A 170 kg reaction mass floats on air and recoils by ±55 mm. Two springs bring it back to the middle, working against a collar that stays still. Please design the rod that holds this collar to the frame.

Take the inner face of the anchor plate as datum. The plate is 12 thick, with a 6.6 hole and an M6 nut, 5.2 high, on its far side. The collar's end face is 210 from the datum and has a blind M6 thread, 12 deep.

Next to the collar, a polyurethane stop sleeve of 10.2 bore, 70 long, is bonded onto the rod. Farther along, a cap on the moving mass passes over the rod with a 12 mm hole and must not touch it. The springs are 21 inside.

If the motor drives the mass onto a stop, the rod is pushed or pulled with 520 N. The room is clean and allows no grease. We need 24 a year.

A ground 10 mm bar of 303 stainless does this with only its ends turned. One diameter over the whole 210 mm suits both neighbours: the sleeve slides on with 0.1 a side for adhesive, and the cap passes with 1 mm all round.

Each end steps down to M6, so a square shoulder seats on the collar and on the plate and fixes the distance between them. The collar's end is 10 long and stays clear of the bottom of its 12 mm thread. The other is 20 long: 12 for the plate, 5.2 for the nut and 2.8 to spare.

Behind each thread is an undercut of 4.4, which lets the shoulder seat fully. It is the weakest section, at 520 / 15.2 = 34 N/mm² from the stop load.

In compression, taken as free at the collar, the rod would buckle at π² × 193,000 × 491 / (4 × 210²) = 5.3 kN, ten times the load.

The part in CadQuery (millimetres):

```python
"""Centring rod. Ground bar with M6 at both ends; z = 0 lies 5 inside the collar from its end face, and the anchor plate's inner face is at z = 215."""

import cadquery as cq

BASE_L = 1650
END = BASE_L / 2
MASS_Y = -10
MASS_L = 1500
SPRING_ROOM = 125
COLLAR_T = 5
ANCHOR_T = 12
COLLAR_Y, ANCHOR_Y = MASS_L / 2 - SPRING_ROOM - COLLAR_T, END - MASS_Y
ROD_D, ROD_SHOULDER, ROD_ENDS = 10, ANCHOR_Y - COLLAR_Y, (10, ANCHOR_T + 8)


def turned(profile):
    """A profile of (radius, z), revolved about z."""
    return cq.Workplane("XZ").polyline(profile).close().revolve(360, (0, 0, 0), (0, 1, 0))


r = ROD_D / 2

def end(shoulder, way, length):
    return [(x, shoulder + way * z) for x, z in ((r, 0), (2.2, 0), (2.2, 2), (3, 2), (3, length - 0.7), (2.3, length), (0, length))]

rod = turned([*reversed(end(COLLAR_T, -1, ROD_ENDS[0])), *end(ROD_SHOULDER, 1, ROD_ENDS[1])])

result = rod
```
